- Closes the open back of a belt housing, and comes off whenever the belt is changed.
- Datum: the screw's axis; x across, y up, in mm.
- The housing's rim is 82.6 wide and runs from y = −36 to 126, with 2.5 corner radii. The opening inside it is 76.6 × 157.
- Threaded M4 holes in the rim: (±37, −31.7), (±37, 36) and (±20, 121.7).
- A soft sponge gasket lies between, 1.0 thick when squeezed.
- The screw's turning end stops 1.3 short of the rim's plane, inside.
- Loads: gasket pressure, knocks from tools. Dust and splashed water outside, IP54.
- A wall stands about 69 behind the rim.
- 300 a year.

A flat sheet does this job: nothing inside reaches past the rim, so no dish or bend is needed. It is laser cut from 5052-H32, which resists splashes, then deburred and anodised.

The outline follows the housing's rim exactly, 82.6 × 162 mm, so no edge stands out to catch a sleeve or hold dirt.

Thickness is set by the gasket. The widest gap between screws is about 87 mm, and the sheet must press the sponge there as well as beside the screws. I choose 2.5 mm, which is stiff against a soft gasket.

The six holes are 4.5 mm for M4. That 0.5 mm of play takes up the difference between a laser-cut sheet and a milled housing.

The model, in CadQuery:

```python
"""Housing cover."""

import cadquery as cq

CLEAR = {"M3": 3.4, "M4": 4.5, "M5": 5.5}
BLOCK_W = 82.6
AXIS_HEIGHT = 36
HOUSING_H = 162
HOUSING_R = 2.5
COVER_T = 2.5
HOUSING_MID = HOUSING_H / 2 - AXIS_HEIGHT
MID_BOSS_X, MID_BOSS_Y = 37, 36
COVER_HOLES = [(side * x, y) for x, y in ((MID_BOSS_X, -31.7), (MID_BOSS_X, MID_BOSS_Y), (20, 121.7)) for side in (1, -1)]

cover = (
    cq.Workplane("XY")
    .center(0, HOUSING_MID)
    .rect(BLOCK_W, HOUSING_H)
    .extrude(COVER_T)
    .edges("|Z")
    .fillet(HOUSING_R)
)
holes = cq.Workplane("XY").pushPoints(COVER_HOLES).circle(CLEAR["M4"] / 2).extrude(COVER_T)

result = cover.cut(holes)
```
